- Shows the type and pressure range on a small air cylinder, so that it can be identified in a machine.
- Place: a flat, hard-anodised aluminium face between two open switch grooves. The flat between the groove mouths is 14.8 mm wide.
- Along the cylinder, from the front face: screw counterbores end at 10.8 mm, and the body ends at 50 mm.
- Switches slide in the grooves, and the face may be bolted against a machine part, so nothing may stand up noticeably or overhang.
- Grease, wiping, -10 to 60 °C.
- 20,000 a year.

The label has to survive grease and wiping and still lie almost flush. White polyester film, self-adhesive and 0.1 mm thick, does both; paper would soak up grease. Even 0.1 mm would tilt the cylinder if this face were bolted down, so there the label comes off first.

It is 14 mm wide, which leaves 0.4 mm to each groove mouth when centred, so it is placed in a jig to keep its edges out of a switch's way. Its length is 28 mm. Placed from 15.5 to 43.5 mm behind the front face, it stays 4.7 mm clear of the screw counterbores. The corners are rounded to 1.5 mm, since a sharp corner is where wiping starts to lift a label.

A steel-rule die cuts the outline from the sheet. The film is still blank; its print is a separate job.

The model, in CadQuery:

```python
"""Label. Self-adhesive type label, blank."""

import cadquery as cq

LABEL_W = 14
LABEL_L = 28
LABEL_R = 1.5
LABEL_THICK = 0.1

label = (
    cq.Workplane("XY")
    .rect(LABEL_W, LABEL_L)
    .extrude(LABEL_THICK)
    .edges("|Z")
    .fillet(LABEL_R)
)

result = label
```
